The nose of a robot vacuum cleaner rests on one small roller that must follow every turn. This piece holds the roller and swivels in the chassis. Datum: swivel axis, z up from the floor; mm.
- Chassis socket: diameter 42, roof at z 29.3. A 0.8 thick M4 washer lies between roof and cup.
- A steel stem of diameter 4, knurled at its lower end, comes down through the roof to z 21.7 and must stay in for good.
- Roller: a barrel of diameter 20 in the middle and 16 at its ends, 18 wide, on a steel axle 3 x 24, which lies 8 behind the swivel axis at z 10.
- The owner pulls out roller and axle by hand to clear hair, and pushes them back.
- Load: about 3.5 N in running; 30 N, about the robot's whole weight, when it comes down nose first.
- Runs dry among dust and hair. 100,000 a year.

Two fits decide this piece: one that never lets go and one that a hand can open. Moulded acetal does both, since it is springy and slides dry on the washer.

The stem is pressed into a 3.92 mm bore that ends at the thrust face, z 28.5. It holds over 6.8 mm, with its knurl in the plastic.

The axle snaps upward through a throat of 2.85 mm into 3 mm seats. The 0.15 mm of squeeze holds it when the robot is lifted, yet a pull brings roller and axle out. The slots open to 3.4 mm at the foot to guide the axle back. About 2.6 mm of axle bears on each side, so 30 N gives 30 / (2 x 2.6 x 3) = 1.9 MPa.

The cheeks stand 18.8 mm apart, which gives the roller 0.4 mm on each side. The roof over it is 1.2 mm clear. Outside, a dome of about 40.6 mm nearly fills the socket and leaves hair little room to enter.

The model, in CadQuery:

```python
"""Caster cup."""

import math
import cadquery as cq

DRAFT = 0.6
SMALL_CORNER = 0.8
CASTER_SOCKET = 42
CASTER_TRAIL = 8
CASTER_ROLLER = (20, 18)
CASTER_AXLE = (3, 24)
CASTER_THRUST = 28.5
STEM_D = 4
CASTER_THROAT = 2.85
CASTER_LIP_Z = 12.3  # behind the roller the cup's wall ends in a land, up inside its socket

(d, w), (axle, length), r = CASTER_ROLLER, CASTER_AXLE, CASTER_SOCKET / 2 - 0.7


def rod(x, y, d, z0, z1, draft=DRAFT):
    """A round rod from z0, where it has its size, to z1; it narrows by the draft, and widens by a negative one."""
    height = abs(z1 - z0)
    end = d / 2 - height * math.tan(math.radians(draft))
    return cq.Workplane(obj=cq.Solid.makeCone(d / 2, end, height, cq.Vector(x, y, z0), cq.Vector(0, 0, z1 - z0)))


def cheeks(grow, top):
    """The block of room round the roller, open to the back."""
    y0, y1 = CASTER_TRAIL - d / 2 - 1.2, 30
    section = cq.Sketch().rect(w + 0.8 + 2 * grow, y1 - y0 + 2 * grow).vertices().fillet(1 + grow)
    return cq.Workplane("XY", origin=(0, (y0 + y1) / 2, 5)).placeSketch(section).extrude(top - 5, taper=DRAFT)


def fork(grow, roof):
    """The roller's room with round edges at its roof, kept within the cup."""
    block = cheeks(grow, roof).faces(">Z").edges().fillet(SMALL_CORNER + grow)
    bound = rod(0, 0, 2 * (r - 1.7 + grow), 5, roof).faces(">Z").edges().fillet(SMALL_CORNER + grow)
    return block.intersect(bound)


def dome(inset):
    """The cup's outer form, moved inward by inset."""
    x, z = r - 4.5 - inset * 0.6, 5.5 + inset
    x1, z1 = r - inset, 14 + inset / 6
    slope = math.atan2(z1 - z, x1 - x)
    tangent = (10 - inset) * math.tan(slope / 2)
    return (
        cq.Workplane("YZ")
        .moveTo(0, z)
        .lineTo(x - tangent, z)
        .tangentArcPoint((x + tangent * math.cos(slope), z + tangent * math.sin(slope)), relative=False)
        .lineTo(x1, z1)
        .lineTo(x1 + 0.05, 17 + inset)
        .lineTo(0, 17 + inset)
        .close()
        .revolve(360, (0, 0, 0), (0, 1, 0))
    )


def on_rim(edge):
    """The edges where the roller's walls meet the floor and the outer wall of the hollow."""
    c = edge.Center()
    return (c.z < 10 and c.y > -6) or (c.z < 18 and c.y > 10)


# the cup, hollow round the roller's walls
hollow = dome(1.8).cut(cheeks(1.5, d + 3))
hollow = hollow.edges().filter(on_rim).fillet(SMALL_CORNER)
cup = dome(0).cut(hollow)

# the roller's housing and the stem's boss
above = cq.Workplane("XY", origin=(0, 0, 17)).circle(r + 0.5).extrude(13)
housing = fork(1.5, d + 3).intersect(dome(0.9).union(above))
cup = cup.union(housing).union(rod(0, 0, 8.6, CASTER_THRUST, d + 0.5, -DRAFT))

# the axle's bosses
boss = (
    rod(8, CASTER_TRAIL, 14, 13.5, 6.8, 3)
    .cut(dome(1.2))
    .union(rod(8, CASTER_TRAIL, 12.4, 5, 13.5).intersect(dome(0.6)))
)
cup = cup.union(boss).union(boss.mirror("YZ"))

# room for the roller, the stem and the axle, which snaps in from below
slot = [
    (CASTER_TRAIL + 1.7, 5),
    (CASTER_TRAIL + 1.7, 7),
    (CASTER_TRAIL + CASTER_THROAT / 2, 9),
    (CASTER_TRAIL + CASTER_THROAT / 2, d / 2),
    (CASTER_TRAIL - CASTER_THROAT / 2, d / 2),
    (CASTER_TRAIL - CASTER_THROAT / 2, 9),
    (CASTER_TRAIL - 1.7, 7),
    (CASTER_TRAIL - 1.7, 5),
]
cup = (
    cup.cut(fork(0, d + 1.2))
    .cut(cheeks(0, CASTER_LIP_Z))
    .cut(cq.Workplane("XY", origin=(0, 0, d)).circle((STEM_D - 0.08) / 2).extrude(CASTER_THRUST - d))
    .cut(cq.Workplane("YZ").center(CASTER_TRAIL, d / 2).circle(axle / 2).extrude(length / 2 + 0.1, both=True))
    .cut(cq.Workplane("YZ").polyline(slot).close().extrude(length / 2 + 0.1, both=True))
)

result = cup
```
